A breaker's mechanism has two levers, a cradle and a latch, each turning on its own pin between two side plates. One pin design serves both.

- Side plates: 1.5 mm thick, inner faces 14.3 mm to each side of the pin's middle, holes 3.1 mm. The pins must also keep the plates at this distance, for good.
- Levers: 2 mm thick, at the middle of the pin, with a bore of 4.08 mm (cradle) or 4.15 mm (latch). They swing about 21° and are greased.
- Loose sleeves with a 4.2 mm bore fill the length beside the lever.
- Load: up to about 500 N across the middle while the breaker is reset, an estimate.
- Room outside each plate: 1 mm.
- Life: 8,000 operations without service.
- Two in each breaker, so 100,000 a year.

The load sits at the middle of a long, thin pin. With the plates as plain supports, 500 × 28.6 / 4 = 3,575 N mm, and a 4 mm round has π × 4³ / 32 = 6.28 mm³: about 570 MPa. Mild steel would stay bent, so the pin is of 16MnCr5, hardened.

The body is 4 mm in diameter and 28.6 mm long. At each end it steps down to a 3 mm tenon, and the two shoulders set the distance between the plates. The tenons are riveted over to heads of 4.4 × 0.7 mm, which stay within the 1 mm outside and cannot work loose as a screw might.

Riveting needs soft ends and the levers need a hard surface. Only the body is therefore case hardened, 0.4 mm deep, with the tenons masked from the carbon. Quenching still brings the tenons to about 40 HRC, too hard to rivet, so they are softened by induction afterwards; the heat may reach the body's ends under the sleeves, but not its middle. The body is then ground, so that the cradle turns with 0.08 mm of play.

Cold heading forms the tenons from wire without cutting, which suits 100,000 a year.

CAD program (CadQuery, mm):

```python
"""Frame pin."""

import cadquery as cq

STEEL_T = 1.5
PIN_D = 4
TENON_D = 3
SET_HEAD = (4.4, 0.7)
FRAME_X = 14.3


def stepped(*steps, start=0):
    """A round piece from (diameter, length) steps along z."""
    piece = cq.Workplane("XY")
    for d, length in steps:
        piece = piece.union(cq.Workplane("XY", origin=(0, 0, start)).circle(d / 2).extrude(length))
        start += length
    return piece


d = PIN_D

tenon = (TENON_D, STEEL_T)

result = stepped(SET_HEAD, tenon, (d, 2 * FRAME_X), tenon, SET_HEAD, start=-FRAME_X - STEEL_T - SET_HEAD[1])
```
